- Covers the flight computer on top of a spraying drone; 10,000 a year.
- Board: 108 × 58 mm, giving off up to 6 W. It hangs upside down from four rubber mounts at ±49 and ±24 mm from its centre. Each mount is 8 mm high, of 0.6 N/mm, with an M3 stud, 4.5 mm long.
- A brass plate, 86 × 50 × 3 mm, is taped to the board's upper side. Together they weigh 150 g and swing at 20 Hz, half of the rotors' 41 Hz.
- The mounts' lower ends lie 18 mm above the case's foot, which leaves room for plugs and leads below.
- Seat: a flat frame casting with a 2 mm rubber mat on it, to be squeezed to 1.6 mm. Four M3 threads at ±64 and ±16 mm.
- Leads enter from below, through the mat. A membrane vent in the mat evens out the pressure when the warm case is hosed down.
- Antennas 38 mm wide stand 140 mm to each side.
- Hosed down daily; sun, and air up to 40 °C.

The case must keep water out and let 6 W out, with no opening for cooling air. A metal hood can do both, so I die-cast it in A380.

It is 118 × 68 × 35 mm with walls and roof of about 2 mm, which leaves the board about 2 mm of swing room on each side. Fifteen fins, 5 mm high, bring the outer surface to roughly 0.03 m². At 10 W/m²K in still air, 6 W then warms it by about 20 K. High sun sends 8 W onto its top. Black paint would take in some 7 W of that and add 24 K, so in air of 40 °C the case would reach 84 °C. I paint it white, which takes in about 2.4 W and adds 8 K, and keeps the case near 68 °C.

The board hangs on rubber, so the air inside alone would have to carry its heat: from both faces, 0.0125 m² at about 10 W/m²K, that takes another 48 K. The board would then reach about 132 °C under black paint, and 116 °C even under white; common electronic parts are rated for 85 °C. So I give the brass plate a soft path to the roof, 12 mm above it: six graphite sheets, each 0.025 mm thick and 80 mm wide, stuck to 40 mm of both with a free loop of 25 mm between. At 1500 W/mK they carry 6 W at about 8 K, and their glue takes some 3 K more, which brings the board to about 80 °C. The loop is slit into eight strips of 10 mm, as a single wide one would resist the board's swing along its width. It starts 7 mm inside the plate's long edge and bulges by 9 mm, which keeps it off the wall. The sheets are stuck to the roof first, then to the plate while the board stands on edge in the upturned hood. A copper braid this short would be too stiff, and would lead the rotors' shaking past the mounts. With the sheets in, the board must still swing near 20 Hz; that is yet to be measured.

Four posts come down from the roof to 26 mm above the foot, where the mounts' studs screw in. Their M3 threads are 5.3 mm deep for the 4.5 mm studs, and are the only holes cut after casting.

The rim is one flat, unbroken edge that presses into the mat. Its four screw ears stand outside it, so no screw hole leads into the dry room. All walls draft toward the open foot, and the case is painted white.

The model, in FreeCAD:

```python
"""Flight case."""

import FreeCAD as App
import Part
from FreeCAD import Vector
from math import radians, tan

FLIGHT_Z = 18
FLIGHT_SCREWS = [(x, y) for x in (-49, 49) for y in (-24, 24)]
CASE_SIZE, CASE_H, CASE_SCREWS = (118, 68), 35, [(x, y) for x in (-64, 64) for y in (-16, 16)]
DAMPER_H = 8
Z = Vector(0, 0, 1)


def panel(at, length, width, radius, z=0):
    x, y = length / 2 - radius, width / 2 - radius
    corners = [(x, y, 0), (-x, y, 90), (-x, -y, 180), (x, -y, 270)]
    arcs = [Part.makeCircle(radius, Vector(at[0] + cx, at[1] + cy, z), Z, angle, angle + 90)
            for cx, cy, angle in corners]
    edges = []
    for arc, following in zip(arcs, arcs[1:] + arcs[:1]):
        edges += [arc, Part.makeLine(arc.Vertexes[-1].Point, following.Vertexes[0].Point)]
    return Part.Wire(edges)


def block(at, length, width, radius, height, taper, z=0):
    """A rounded panel raised along Z, narrowing by its taper."""
    inset = height * tan(radians(taper))
    foot = panel(at, length, width, radius, z)
    top = panel(at, length - 2 * inset, width - 2 * inset, radius - inset, z + height)
    return Part.makeLoft([foot, top], True, True)


def peg(at, way, length, diameter, draft=0):
    """A round boss or pin that narrows by its draft along the way."""
    if draft:
        return Part.makeCone(diameter / 2, diameter / 2 - length * tan(radians(draft)), length, Vector(*at), way)
    return Part.makeCylinder(diameter / 2, length, Vector(*at), way)


PITCHES = {3: 0.5, 4: 0.7, 5: 0.8, 10: 1}


def case_casting():
    """A finned hood over the flight board"""
    length, width = CASE_SIZE
    case = block((0, 0), length, width, 7, CASE_H, 2)
    case = case.makeFillet(3, [e for e in case.Edges if e.CenterOfMass.z > CASE_H - 0.01])
    for x, y in CASE_SCREWS:
        case = case.fuse(block((x * 0.96, y), 14, 10, 3, 3, 3)).removeSplitter()
        case = case.cut(peg((x, y, 0), Z, 3, 3.6, 2))
    case = case.cut(block((0, 0), length - 4, width - 4, 5, CASE_H - 2, 2.5))
    fins = [block((7 * k, 0), 2.4, width - 12, 1, 5, 3, CASE_H) for k in range(-7, 8)]
    posts = [peg((x, y, FLIGHT_Z + DAMPER_H), Z, CASE_H - FLIGHT_Z - DAMPER_H - 1, 7.5, -3)
             for x, y in FLIGHT_SCREWS]
    return case.multiFuse(fins + posts).removeSplitter()


# at, way, depth, diameter, finish
CASE_HOLES = [((x, y, FLIGHT_Z + DAMPER_H), Z, 5.3, 3, "tap") for x, y in FLIGHT_SCREWS]

piece = case_casting()
for at, way, depth, diameter, finish in CASE_HOLES:
    piece = piece.cut(peg(at, way, depth, diameter))
    if finish == "tap":
        piece = piece.cut(peg(at, way, depth + 2.5 * PITCHES[diameter], diameter - PITCHES[diameter]))

# Painted white against the sun; graphite sheets stuck under the roof bring it the board's heat
result = piece.removeSplitter()
Part.show(result)
```
